We need the barrel of a small air cylinder, 1,000 a year, in which a piston with 3/4 inch (19.05 mm) lip seals travels 256 mm. Each end fits over a cap's 18.9 mm spigot, 8 mm long, up to a 22 mm shoulder; the two shoulders are 290 mm apart, and measured from each shoulder the spigot is necked to 17.4 mm for 1.5 mm, then slopes back to full diameter over another 1.5 mm, with a 17 x 1.2 mm O-ring further in. The barrel alone holds the caps together against 10 bar, which is 285 N on each, it never has to come apart again, it stands in damp air, and reed switches outside it must sense a magnet in the piston.

The barrel must seal, tie the caps together and let a magnetic field through. Smooth-bore drawn 304 tube does all three, resists damp air and needs no work on the bore.

The wall is 0.795 mm. At 10 bar the hoop stress is 1 x 19.05 / (2 x 0.795) = 12 MPa, and the 285 N end load adds about 6 MPa along the tube, so strength leaves plenty in hand.

So thin a wall is better rolled than threaded. After the caps are in, both ends are rolled into their necks, down to 17.4 mm inside. The slope then carries the end load in metal, with no tie rods outside the 20.64 mm diameter. The joint is permanent, which is allowed here.

Before fitting, each end is faced and given a 20° lead-in, 0.4 mm deep, so that piston seals and O-rings enter without being cut.

The model, in build123d:

```python
"""Cylinder tube."""

from build123d import *

BORE, TUBE_D, TUBE_L = 19.05, 20.64, 290
ROLL_D, ROLL_FLAT, ROLL_SLOPE = 17.4, 1.5, 1.5  # both ends are rolled into grooves of the caps
TUBE_LEAD, TUBE_LEAD_L = 0.4, 1.1  # 20 degree lead-in for the seals
SPIGOT_D = 18.9
ROLL_DEPTH = (SPIGOT_D - ROLL_D) / 2


def half_section(points):
    """A closed outline of (radius, z), to be revolved about Z."""
    with BuildSketch(Plane.XZ) as outline:
        Polygon(*points, align=None)
    return outline.sketch


root, wall = ROLL_D / 2, (TUBE_D - BORE) / 2
bend = [(root, ROLL_FLAT), (BORE / 2, ROLL_FLAT + ROLL_SLOPE * (BORE / 2 - root) / ROLL_DEPTH)]
end = [*reversed(bend), (root, TUBE_LEAD_L), (root + TUBE_LEAD, 0), (root + wall, 0), *[(r + wall, z) for r, z in bend]]
with BuildPart() as tube:
    revolve(half_section(end + [(r, TUBE_L - z) for r, z in reversed(end)]), axis=Axis.Z)

result = tube.part
```
